- Inner wall of a hollow column that stiffens the portal of a pipe positioner. A lift screw stands in the column.
- Datum: y back from the portal's front face, z up from the floor.
- It joins the portal's back (y = 25), the base plate (z = 20), the roof beam above (z = 1,687) and a back plate that leans forward 18 degrees, from y = 848 at z = 20.
- Ribs meet it at z = 560 to 570, 1,032 to 1,052 and 1,400 to 1,410.
- A 25 mm shaft crosses at y 178, z 106. A cable grommet for a 32 mm hole sits at y 520, z 150.
- Fitters must reach the screw (y = 115) from between the columns. A removable panel, z = 300 to 1,640, covers that access. Its M6 screws are at y = 70 (z = 417, 969, 1,521) and in a leaning row of five from (528, 417) to (169, 1,521).
- In a jam, 49 kN pulls between base and middle rib.
- Dusty workshop; 20 a year.

The wall is a flat web with many holes, so I laser cut it from 10 mm S235, which welds readily to its neighbours. Its rear edge follows the 18 degree back plate. The top is cut square and meets the roof beam along one edge, where the weld fills the small wedge.

Access comes from two windows, z = 610 to 985 and 1,080 to 1,360. They stop short of the ribs, so each rib keeps a full strip of wall to be welded to. The rear edges lean with the column, and the corners have a radius of 20 mm.

Beside a window 296 mm of width is left, or 284 mm where two screw holes lie at one height. The jam pulls near the screw, though, so the strip in front of the window takes most of it. That strip is 75 mm wide, or 69 mm at its screw hole. If it took the whole jam alone, 49,000 / (69 × 10) is 71 MPa, under a third of the 235 MPa at which S235 yields.

The shaft's hole is 36 mm, which leaves 5.5 mm all round. The eight M6 threads are cut after welding, so that heat and spatter don't spoil them.

CAD program (build123d, mm):

```python
"""Column wall. Its x is the machine's y, its y the height."""

import math
from build123d import *

def cos(degrees):
    return math.cos(math.radians(degrees))


def tan(degrees):
    return math.tan(math.radians(degrees))


RIDGE = 1850
SLOPE = 18  # of the roof and the columns' backs
BACK_FOOT = 868  # where the columns' backs meet the floor
SHEET = 3
PLATE = 10  # columns, ribs and roof beam


def roof(x, below=0):
    """Height of the roof at x, or of a plane so far below it."""
    return RIDGE - below / cos(SLOPE) - abs(x) * tan(SLOPE)


def back(z, inside=0):
    """y of a column's back at height z, or of a plane so far inside it."""
    return BACK_FOOT - inside / cos(SLOPE) - z * tan(SLOPE)


BASE_T = 20
PORTAL_T = 25
WALL_X = 450
WALL_TOP = roof(WALL_X + PLATE, SHEET + PLATE)
BACK_INSIDE = SHEET + PLATE
WALL_WINDOWS = ((610, 985), (1080, 1360))
SHAFT_HOLE_D, GROMMET_D, GROMMET_AT = 36, 32, (520, 150)
INNER_SEAM = 175
INNER_EDGE = 30
INNER_SCREW_Z = [1521 - k * 276 for k in range(5)]
INNER_SCREWS = [(back(z) - INNER_SEAM - INNER_EDGE, z) for z in INNER_SCREW_Z] + [(PORTAL_T + INNER_EDGE + 15, z) for z in INNER_SCREW_Z[::2]]
SCREW_Y = 115
JACK_PAD = (210, 220, 22)
SHIM_T = 2
PAD_BOTTOM = BASE_T + SHIM_T
WORM_H = 62
WORM_CENTRES = 63
JACK_Z = PAD_BOTTOM + JACK_PAD[2]
SHAFT_Y, SHAFT_Z = SCREW_Y + WORM_CENTRES, JACK_Z + WORM_H
CUT = Mode.SUBTRACT


def holes(d, points):
    """Holes in a sketch."""
    with Locations(points):
        Circle(d / 2, mode=CUT)


with BuildPart() as wall:
    with BuildSketch():
        Polygon((PORTAL_T, BASE_T), (back(BASE_T, BACK_INSIDE), BASE_T), (back(WALL_TOP, BACK_INSIDE), WALL_TOP), (PORTAL_T, WALL_TOP), align=None)
        for low, high in WALL_WINDOWS:
            with BuildSketch(mode=CUT) as window:
                Polygon((100, low), (back(low) - INNER_SEAM - 60, low), (back(high) - INNER_SEAM - 60, high), (100, high), align=None)
                fillet(window.vertices(), 20)
        holes(SHAFT_HOLE_D, [(SHAFT_Y, SHAFT_Z)])
        holes(GROMMET_D, [GROMMET_AT])
        holes(6, INNER_SCREWS)
    extrude(amount=PLATE)

result = wall.part
```
